Riding on the petrol in a carburetor's bowl, this float shuts the inlet needle. It swings on a 2 mm pin between posts 12 mm apart. On one line from the pin, the needle's axis is 6 mm away and the bowl's axis 21 mm. The needle's lower end is a 1.5 mm neck above a 2.7 mm head, hooked in from the side; a 3.3 mm coil spring round the neck carries the float's push, and the needle needs at least 0.03 N to shut. The bowl's inner radius is 26 mm; a tower of 6.5 mm radius fills its middle, with a rib reaching 12.4 mm on the side away from the pin. Free height runs from 15 mm above the pin to 12 mm below, where the drain's nut stands. The drop must end at 13°, against a boss of 5.5 mm radius round the needle, which ends 6 mm above the pin. A separate 1.5 g lid closes the underside. 200,000 a year.

Lift is scarce, so the float fills the bowl as a horseshoe of 23.5 mm radius, open round the tower. With its lid it displaces about 10.6 cm³, or 7.8 g of petrol, and weighs some 5.8 g. The spare 2 g act 27 mm from the pin and the needle 6 mm, which gives about 0.09 N.

The wall is 0.95 mm. At 1.5 mm the float would weigh as much as the fuel it displaces.

It is moulded in acetal, which petrol hardly swells. The shell is open below with 1° of draft, so a plain core forms it, and an acetal lid is welded on by ultrasound.

A 1.5 mm fork carries a keyhole: the needle's head passes the 3.8 mm window, and its neck slides into the 1.9 mm slot. The knuckle is 11.2 mm long, with a 2.2 mm hole for free swing. A tail 7.5 mm high meets the boss at 13° of drop.

The part in OpenSCAD (millimetres):

```openscad
// Float. The shell, with the needle's fork, the knuckle and the tail that limits the drop on the seat's boss.
//
// The origin lies on the bowl's axis, level with the pin. +z points down in service, so the shell's floor is its top.

$fn = 96;
eps = 0.01;

DRAFT = 1;
SLOPE = tan(DRAFT);
NEEDLE_U = 15;
HINGE_U = 21;
FLOAT_DROP = 13;
FLOAT_R = 23.5;
FLOAT_BORE = 13;
FLOAT_END = 15;
FLOAT_TOP = 11.5;
FLOAT_WALL = 0.95;
FORK_T = 1.5;
FLOAT_TAIL = 7.5;
POST_GAP = 12;
PIN_D = 2;
KNUCKLE_R = 2.35;
SEAT_BOSS_R = 5.5;
NEEDLE_WINDOW = 3.8;

BORE_U = -1;      // centre of the bore's round end
END_FILLET = 2.4; // corners of the horseshoe's ends
FLOOR_FILLET = 0.5;

half = POST_GAP / 2 - 0.4;
tail = HINGE_U + (NEEDLE_U + SEAT_BOSS_R - HINGE_U + FLOAT_TAIL * sin(FLOAT_DROP)) / cos(FLOAT_DROP);

// Points of an arc, in steps of about 2 degrees; skip leaves out points at both ends.
function arc(centre, r, from, to, skip = 0) =
    let (n = ceil(abs(to - from) / 2))
    [for (k = [skip : n - skip])
        let (a = from + (to - from) * k / n)
        centre + r * [cos(a), sin(a)]];

// The float's plan, counter-clockwise; +x points to the hinge.
function horseshoe(inset) =
    let (
        r = END_FILLET - inset,
        u = FLOAT_END - END_FILLET,
        v_in = FLOAT_BORE + END_FILLET,
        v_out = sqrt(pow(FLOAT_R - END_FILLET, 2) - u * u),
        a = atan2(v_out, u)
    )
    concat(
        arc([0, 0], FLOAT_R - inset, a, 360 - a, skip = 1),
        arc([u, -v_out], r, -a, 0),
        arc([u, -v_in], r, 0, 90),
        arc([BORE_U, 0], FLOAT_BORE + inset, 270, 90),
        arc([u, v_in], r, 270, 360),
        arc([u, v_out], r, 0, a)
    );

// Solid through horseshoes at [inset, z], listed from the top down.
module horseshoe_stack(levels) {
    rings = [for (l = levels) [for (p = horseshoe(l[0])) [p[0], p[1], l[1]]]];
    n = len(rings[0]);
    last = len(rings) - 1;
    polyhedron(
        points = [for (ring = rings) each ring],
        faces = concat(
            [[for (k = [n - 1 : -1 : 0]) k]],
            [for (j = [0 : last - 1], k = [0 : n - 1])
                let (m = (k + 1) % n)
                [j * n + k, j * n + m, (j + 1) * n + m, (j + 1) * n + k]],
            [[for (k = [0 : n - 1]) last * n + k]]
        ),
        convexity = 6
    );
}

// The horseshoe's body, drafted down to its floor; rise extends it above z = 0.
module drafted(inset, fillet = 0, rise = 0) {
    height = FLOAT_TOP - inset;
    z = fillet - height;
    d = inset - z * SLOPE + fillet / cos(DRAFT);
    steps = 12;
    horseshoe_stack(concat(
        [[inset - rise * SLOPE, rise]],
        fillet > 0
            ? [for (k = [0 : steps])
                let (a = DRAFT + (90 - DRAFT) * k / steps)
                [d - fillet * cos(a), z - fillet * sin(a)]]
            : [[inset + height * SLOPE, -height]]
    ));
}

module shell() {
    difference() {
        drafted(0, fillet = FLOOR_FILLET);
        drafted(FLOAT_WALL, rise = eps);
    }
}

module fork() {
    translate([0, 0, -FORK_T])
        linear_extrude(FORK_T)
            offset(r = -1) offset(delta = 1)
                polygon([
                    [8, -FLOAT_BORE - 0.4], [12.5, -FLOAT_BORE - 0.4], [12.5, -half], [HINGE_U, -half],
                    [HINGE_U, half], [12.5, half], [12.5, FLOAT_BORE + 0.4], [8, FLOAT_BORE + 0.4]
                ]);
}

module knuckle() {
    translate([HINGE_U, 0, 0])
        rotate([90, 0, 0])
            cylinder(r = KNUCKLE_R, h = 2 * half, center = true);
}

module pin_hole() {
    translate([HINGE_U, 0, 0])
        rotate([90, 0, 0])
            cylinder(r = PIN_D / 2 + 0.1, h = 2 * POST_GAP, center = true);
}

module stop() {
    size = [1.4, 4];
    narrowing = 2 * FLOAT_TAIL * tan(0.6);
    translate([tail + 0.65, 0, 0])
        mirror([0, 0, 1])
            linear_extrude(FLOAT_TAIL, scale = [1 - narrowing / size[0], 1 - narrowing / size[1]])
                square(size, center = true);
}

module needle_slot() {
    translate([NEEDLE_U - 1.2, 0, -FORK_T - eps])
        linear_extrude(FORK_T + 2 * eps)
            hull()
                for (x = [-1.5, 1.5])
                    translate([x, 0]) circle(d = 1.9);
}

module needle_window() {
    translate([NEEDLE_U - NEEDLE_WINDOW, 0, -FORK_T - eps])
        cylinder(r = 1.9, h = FORK_T + 2 * eps);
}

difference() {
    union() {
        shell();
        fork();
        knuckle();
        stop();
    }
    pin_hole();
    needle_slot();
    needle_window();
}
```
